We need the left one of two plates that hold a leg trainer's gearbox on its post. Datum is the crank axis: x toward the user, y up, z left. The gearbox's bosses end at z 16, with M6 screws passing through at (−25, −68), (25, −68) and (12, −87). The post is a 32 mm steel tube centred on z 0; it leans 25° toward the user and ends at (−19, −84). A circuit board stands on M3 studs at x −30.5 and 39.5, y −55 and −84, and the earth lead needs an M4 screw at (24, −95.5). Above, the gearbox cover has a radius of 44.5; below, the housing floor slopes from y −106.3 at x −35 to −100.8 at x 46. Leaning on a pedal puts 2.5 kN down through the screws, and 20 N m in the plate's plane. Indoors, 3,000 a year.

Post and gearbox both reach z 16, one with the side of a tube and the other with faced bosses. A plain flat plate therefore touches both, and needs no bend. It is laser-cut from 5 mm S235 and welded along the post's side.

The M6 screws pass through 6.6 mm holes. The four board holes are tapped M3 and the earth hole M4, after welding so that heat and spatter don't spoil the threads. Five millimetres gives ten turns of M3 and seven of M4. The coating is masked where the earth must make contact.

The outline follows the room: its top edge at y −50 clears the cover by 5.5, and its lower edge slopes with the housing floor, 2 to 3 above it. The screws sit on average 27 mm from the weld, so 2.5 kN bends the plate in its own plane with 68 N m, or 88 with the other 20. Over a depth of 48 that is about 46 MPa.

The part in CadQuery (millimetres):

```python
"""Left cheek. x and y are from the crank axis; z = 0 is the face against gearbox and post, at z 16 from that axis."""

import cadquery as cq

MOUNT_HOLE = 6.6
MOUNTS = ((-25, -68), (25, -68), (12, -87))
LEFT_CHEEK_T = 5
CHEEK_R = 4
CHEEK_OUTLINE = ((-35, -104), (46, -98), (46, -50), (-35, -50))
EARTH_AT = (24, -95.5)
DRIVE_BOARD_AT = (6, -63)
DRIVE_BOARD_HOLES = ((70, 29), (-1.5, -6.5))


def grid(size, centre=(0, 0)):
    return [(centre[0] + i * size[0] / 2, centre[1] + j * size[1] / 2) for i in (-1, 1) for j in (-1, 1)]


DRIVE_BOARD_POSTS = [(DRIVE_BOARD_AT[0] + x, DRIVE_BOARD_AT[1] + y) for x, y in grid(*DRIVE_BOARD_HOLES)]
thickness = LEFT_CHEEK_T
holes = [(MOUNT_HOLE, MOUNTS), (3, DRIVE_BOARD_POSTS), (4, [EARTH_AT])]

plate = cq.Workplane("XY").polyline(CHEEK_OUTLINE).close().extrude(thickness).edges("|Z").fillet(CHEEK_R)
for diameter, places in holes:
    plate = plate.faces(">Z").workplane(origin=(0, 0, 0)).pushPoints(places).hole(diameter)

result = plate
```
